In a drone's outrunner motor this part holds a rotating stack together and centres the propeller on it. Measured up from the lower face of the lower bearing, the stack has two bearings of 12 mm bore at 0 to 8 and 20 to 28 mm with a spacer between them, then the motor's bell with a 12.02 mm bore from 28 to 42 mm; a washer 1.2 mm thick with a 5.3 mm hole closes it from below, and the propeller's lower plate, 3 mm thick with a 14.2 mm hole, lies on the bell. The propeller lifts the bell with up to 132 N while its torque bypasses the shaft, spray reaches the motor, and 120,000 pieces are needed a year.

No torque passes through, so corrosion and easy machining choose the metal: 303 stainless, turned, drilled and tapped in one chucking, then passivated.

The shank is 11.99 mm across, a slip fit in the bearings and the bell. On top is a head 14 mm across and 2 mm high. Its underside holds the bell down against the lift: 132 N on a 41 mm² shoulder is only 3 MPa. The clamp of the screw below weighs far more: an M5 stainless screw tightened to 70% of its yield pulls with about 4,500 N, and both together press with 113 MPa, still below the cast aluminium bell's yield of about 160 MPa. Its rim centres the propeller's plate, and because it is lower than the 3 mm plate it leaves the plate's upper face free.

In a plain corner under the head a lathe tool would leave a radius of about 0.2 mm. With only 0.015 mm of play around the shank, that radius would ride on the edge of the bell's bore and hold the head about 0.1 mm off its seat. So the shank has a relief groove right under the head, 1 mm wide and 0.3 mm deep, in which the radius ends about 0.1 mm inside the bore's edge.

The shank stops 0.6 mm short of the stack's lower face. An M5 screw in its end therefore pulls the washer against the bearing's inner ring and clamps the whole stack, instead of bottoming on the shaft. The 1.2 mm washer is too thin for that clamp: between the screw's 8.5 mm head and the bearing's 12 mm bore it hangs free, and in soft stainless it dishes toward the shaft at little more than 1,000 N, not 4,500 N. It must be 3 mm thick, which carries six times as much and leaves a 12 mm screw 8.4 mm of thread in the shaft. The thread is 13 mm deep, and a 0.6 mm chamfer leads the shank into the bearings. The model below shows only the shaft, not the thicker washer.

The part in build123d (millimetres):

```python
"""Motor shaft. The lower face of the lower bearing lies at z = 44."""

from collections import namedtuple
from build123d import *

Z = Vector(0, 0, 1)
BELL_TOP = 86
SHAFT_D, SHAFT_HEAD_D, SHAFT_HEAD, SHAFT_END = 11.99, 14, 2, 44.6  # a slip fit; its screw clamps bell, inner rings and spacer
RELIEF, RELIEF_DEPTH = 1, 0.3  # a groove under the head keeps the tool's radius off the bell
PITCH = {3: 0.5, 4: 0.7, 5: 0.8, 6: 1, 8: 1.25}
Bore = namedtuple("Bore", "at along d depth tap tap_depth pitch ream countersink", defaults=(None,) * 5)
CUT = Mode.SUBTRACT


def outline(points, corner=0):
    turning = sum(a[0] * b[1] - b[0] * a[1] for a, b in zip(points, [*points[1:], points[0]]))
    with BuildSketch() as sketch:
        Polygon(*(points if turning > 0 else points[::-1]), align=None)
        if corner:
            fillet(sketch.vertices(), corner)
    return sketch.sketch


def turned(profile, plane=Plane.XY, mode=Mode.ADD):
    """Revolves (radius, height) corners about the plane's normal."""
    revolve(plane.location * (Plane.XZ * outline(profile)), Axis(plane.origin, plane.z_dir), mode=mode)


def tapped(at, along, size, depth, pitch=None):
    step = pitch or PITCH[size]
    return Bore(at, along, size - step, depth + 3 * step, size, depth, pitch)


def drill(bores):
    """Drilled, reamed, tapped and countersunk holes, with the drill's point."""
    holes = []
    for b in bores:
        r = (b.ream or b.d) / 2
        mouth = b.tap / 2 if b.tap else r
        profile = [(0, 0), (b.countersink / 2, 0), (mouth, b.countersink / 2 - mouth)] if b.countersink else [(0, 0), (mouth, 0)]
        profile += [(mouth, b.tap_depth), (r, b.tap_depth)] if b.tap else []
        with BuildPart() as hole:
            turned([*profile, (r, b.depth), (0, b.depth + 0.6 * r)], Plane(b.at, z_dir=b.along))
        holes.append(hole.part)
    if holes:
        add(holes, mode=CUT)


SHAFT_PROFILE = [(SHAFT_D / 2 - 0.6, SHAFT_END), (SHAFT_D / 2, SHAFT_END + 0.6), (SHAFT_D / 2, BELL_TOP - RELIEF), (SHAFT_D / 2 - RELIEF_DEPTH, BELL_TOP - RELIEF), (SHAFT_D / 2 - RELIEF_DEPTH, BELL_TOP), (SHAFT_HEAD_D / 2, BELL_TOP), (SHAFT_HEAD_D / 2, BELL_TOP + SHAFT_HEAD)]
SHAFT_BORE = tapped((0, 0, SHAFT_END), Z, 5, 13)

with BuildPart() as part:
    turned([(0, SHAFT_END), *SHAFT_PROFILE, (0, BELL_TOP + SHAFT_HEAD)])
    drill([SHAFT_BORE])

result = part.part
```
